The driven gear of a toy car's single reduction, 50,000 a year. It runs dry and open, close above the floor.

- Ratio 5:1, driven by a 10-tooth nylon pinion: module 0.5, 20 degrees, profile shift +0.3.
- Centre distance: 15.0 to 15.2 mm, as set by a child with a simple gauge.
- Along the axle, from the front of the motor's boss: the pinion's teeth run from 2 to 9 mm, and the middle of the axle lies at 3.7 mm. The gear drifts 0.5 mm either way.
- The axle is plain 2 mm steel wire with chamfered ends, 15 mm above the floor. The gear is pushed along it by hand to the middle, with 100 N at most.
- Peak torque at the axle, with the motor on 2.4 V: 7.7 mN m.
- The teeth must not bind if the centres come out 0.05 mm short.

Five to one on ten teeth means 50 teeth, with a 25 mm pitch circle. A shift of -0.3 matches the pinion's +0.3 and keeps the centres at 15.0 mm. The tips reach 12.85 mm, so 2.15 mm remains above the floor.

Thinning the teeth by 0.12 mm lets the centres close by 0.12 / (2 tan 20°) = 0.165 mm before the flanks bind. The tips touch the rounded roots sooner, after about 0.09 mm, which is still more than the 0.05 mm asked.

The load is small: 7.7 mN m at 12.5 mm is 0.6 N on the teeth. A 2 mm face is enough, and within the pinion's 7 mm it leaves ample room for drift.

A 2 mm bore length alone would let the gear wobble, so a 5 mm hub adds 3 mm on one side. The bore is 2.1 mm to guide, with three crush ribs over the last 3 mm, mostly inside the toothed disc.

Acetal runs well dry against nylon. With the other side flat, teeth, hub and core pin all lie in one mould half, which keeps them concentric.

CAD program (CadQuery, mm):

```python
"""Gear. Its flat face lies on z = 0 and stands in the middle of the axle, 3.7 mm from the front of the motor's boss; the hub, toward +z, points away from the motor."""

import math
import cadquery as cq

AXLE_D = 2
BORE_PLAY = 0.1  # each moulded bore slips on and leads its shaft in square
RIBS, RIB_W = 3, 0.4  # narrow crush ribs in it do the gripping
PRESS = 0.09  # the circle inside the ribs is this much under the shaft, which covers the scatter of a moulding
GEAR_RIB_L = 3
LEAD_IN = 0.3  # at the mouths of bores
DRAFT = 1
ROOT_R = 0.5  # where the hub meets the toothed disc
MODULE = 0.5
PRESSURE_ANGLE = 20
GEAR_TEETH = 50
SHIFT = 0.3  # the pinion's teeth are shifted out and the gear's in
BACKLASH = 0.12  # taken off the gear's teeth
GEAR_T = 2
GEAR_HUB_D, GEAR_HUB_H = 5, 3


def polar(radius, angle):
    return radius * math.cos(math.radians(angle)), radius * math.sin(math.radians(angle))


def tooth_outline(teeth, shift, backlash=0):
    """Involute teeth with rounded roots, one of them on +x."""
    pressure = math.radians(PRESSURE_ANGLE)
    pitch = MODULE * teeth / 2
    base, tip, root = pitch * math.cos(pressure), pitch + MODULE * (1 + shift), pitch - MODULE * (1.25 - shift)
    thick = MODULE * (math.pi / 2 + 2 * shift * math.tan(pressure)) - backlash

    def half_angle(radius):
        roll = math.acos(min(base / radius, 1))
        return math.degrees(thick / 2 / pitch + math.tan(pressure) - pressure - math.tan(roll) + roll)

    floor = root + MODULE / 4  # the mating tips reach no deeper
    start = max(base, floor)
    radii = [start + (tip - start) * k / 4 for k in range(5)]
    step, foot = 360 / teeth, half_angle(start)
    outline = cq.Workplane("XY").moveTo(*polar(floor, -foot))
    for at in (k * step for k in range(teeth)):
        if floor < base:
            outline = outline.lineTo(*polar(base, at - foot))
        outline = (
            outline.spline([polar(r, at - half_angle(r)) for r in radii[1:]], includeCurrent=True)
            .threePointArc(polar(tip, at), polar(tip, at + half_angle(tip)))
            .spline([polar(r, at + half_angle(r)) for r in radii[-2::-1]], includeCurrent=True)
        )
        if floor < base:
            outline = outline.lineTo(*polar(floor, at + foot))
        outline = outline.threePointArc(polar(root, at + step / 2), polar(floor, at + step - foot))
    return outline.close()


def push_fit_bore(shaft_d, depth, rib_l):
    """From its mouth on z = 0: a lead-in, a plain length, and ramps up to the ribs, which run to its far end."""
    slip, grip = (shaft_d + BORE_PLAY) / 2, (shaft_d - PRESS) / 2
    ribs = cq.Workplane("XY").polarArray(slip, 0, 360, RIBS).rect(slip, RIB_W).extrude(depth)
    core = (
        cq.Workplane("XZ")
        .polyline([(0, 0), (slip + LEAD_IN, 0), (slip, LEAD_IN), (slip, depth - rib_l - LEAD_IN), (grip, depth - rib_l), (grip, depth), (0, depth)])
        .close()
        .revolve(360, (0, 0, 0), (0, 1, 0))
    )
    return cq.Workplane("XY").circle(slip).extrude(depth).cut(ribs).union(core)


bore = push_fit_bore(AXLE_D, GEAR_T + GEAR_HUB_H, GEAR_RIB_L)
hub = cq.Workplane("XY", origin=(0, 0, GEAR_T)).circle(GEAR_HUB_D / 2).extrude(GEAR_HUB_H, taper=DRAFT)
gear = (
    tooth_outline(GEAR_TEETH, -SHIFT, BACKLASH)
    .extrude(GEAR_T)
    .union(hub)
    .edges(cq.selectors.NearestToPointSelector((0, 0, GEAR_T)))
    .fillet(ROOT_R)
    .cut(bore.rotate((0, 0, 0), (1, 0, 0), 180).translate((0, 0, GEAR_T + GEAR_HUB_H)))
)

result = gear
```
